Under the top plate of a dust hood, something has to join the plate to the upright skirt and strip brush along its long side. That's this piece. One goes at the front and the same piece at the back, where there's no skirt; 400 a year in all.

Measure x from the middle of the hood. The top plate is 6 mm thick and has 4.5 mm holes at x = ±77.5 and ±127, on a line 4 mm behind the brush holder's back. Skirt and brush holder together are 3 mm thick, with 4.5 mm holes at x = ±45.5 and ±136.5, 8 mm below the plate's underside. The corner pieces at the hood's ends begin at x = ±141.5. The load is small: brushes dragging over board, and a knock now and then.

Flat 6061 bar, 8 x 16 mm, sawn to 283 mm, needs nothing more than drilling and tapping. The 16 mm height puts the skirt's screws on its middle line, 8 mm down, and the 8 mm width puts the plate's screws on the other middle line.

All eight threads are M4 and go right through, four downward and four across. The nearest two of different directions are 9.5 mm apart, so they don't meet. The outermost cross hole keeps 3 mm of metal to the bar's end.

The hole pattern is symmetrical, so one bar serves front and back; at the back its cross threads stay empty. At 283 mm it fills the gap between the corner pieces exactly. The saw mustn't leave it long, and the 4.5 mm holes give 0.25 mm each way to settle it.

The part in CadQuery (millimetres):

```python
"""Long bar."""

import cadquery as cq

SHOE_L = 305
SKIRT_T = 1.5
BAR_W = 8
BAR_H = 16
BRUSH_BACK_T = 1.5
BAR_INSET = SKIRT_T + BRUSH_BACK_T + BAR_W / 2
BAR_X = SHOE_L / 2 - BAR_INSET
LONG_BAR_L = 2 * BAR_X - BAR_W
LONG_BAR_SCREWS = (-127, -77.5, 77.5, 127)
SKIRT_SCREWS = (-136.5, -45.5, 45.5, 136.5)


length = LONG_BAR_L
top_screws = LONG_BAR_SCREWS
side_screws = SKIRT_SCREWS

bar = (
    cq.Workplane("XY")
    .box(length, BAR_W, BAR_H)
    .faces(">Z")
    .workplane(origin=(0, 0, 0))
    .pushPoints([(x, 0) for x in top_screws])
    .hole(4)
    .faces("<Y")
    .workplane(origin=(0, 0, 0))
    .pushPoints([(x, 0) for x in side_screws])
    .hole(4)
)

result = bar
```
